At the front of a suction handpiece, a nut tightened by hand has to hold a 9 x 2 mm O-ring against the nose, so that it seals round whatever adaptor is plugged in. Measured back from the nose's mouth, the nose is 14 mm wide for 2 mm, then carries an M16 x 1.5 thread up to the grip's face at 19 mm; the adaptor's shank is 9.0 mm at the mouth and widens by 1:40 toward the front, where the nut may reach 11 mm. Wet fingers apply about 0.3 N·m, the nut comes off for steam cleaning at 121 °C, and 1,500 a year are needed.

Acetal suits a thread that is often undone, and moulding on a core that unscrews forms it in one step.

The nut must stop on the nose's mouth and not on the grip, or the ring's room would vary. Its seat lies 18.2 mm deep, which leaves 0.8 mm to the grip's face. A 14.25 mm bore in front of the thread centres it on the 14 mm nose.

The ring sits in a gland 12.3 mm wide and 2.4 mm long. Round a 9.03 mm shank the gap is 1.64 mm, so the 2 mm cord is squeezed by 18 %. The front bore is 9.5 mm, clear of the shank, which measures 9.2 mm there.

Outside, the nut is 23.5 mm wide, with eight shallow flutes for wet fingers. About 3 mm of wall stays between flute and thread. The front tapers to 15 mm and ends 8.8 mm ahead of the mouth.

The part in FreeCAD (millimetres):

```python
"""Nose nut. Z runs forward from its rear end, next to the grip; the nose's mouth is at z = 18.2."""

import FreeCAD as App
import Part
from FreeCAD import Vector

NOSE_THREAD = 16
NOSE_L = 19
NOSE_PILOT = (14, 2)
NOSE_GLAND = (12.3, 2.4)
NUT_D = 24
NUT_L = 27
NUT_GAP = 0.8
SHANK_D = 9


def turned(points):
    """A closed outline of (diameter, z), revolved about z."""
    corners = [Vector(d / 2, 0, z) for d, z in points]
    face = Part.Face(Part.makePolygon([*corners, corners[0]]))
    return face.revolve(Vector(0, 0, 0), Vector(0, 0, 1), 360)


seat = NOSE_L - NUT_GAP
bore = SHANK_D + 0.5
nut = turned([(bore, 0), (NUT_D - 0.5, 0), (NUT_D - 1, NUT_L - 9), (15, NUT_L), (bore, NUT_L)])

flute = Part.makeCone(15.4 / 2, 16.4 / 2, NUT_L, Vector(NUT_D / 2 + 7, 0, 0))
for i in range(8):
    nut = nut.cut(flute.rotated(Vector(0, 0, 0), Vector(0, 0, 1), i * 360 / 8))

for d, depth in [
    (NOSE_THREAD, seat - 1),
    (NOSE_PILOT[0] + 0.25, seat),
    (NOSE_GLAND[0], seat + NOSE_GLAND[1]),
]:
    nut = nut.cut(Part.makeCylinder(d / 2, depth))

result = nut
Part.show(result)
```
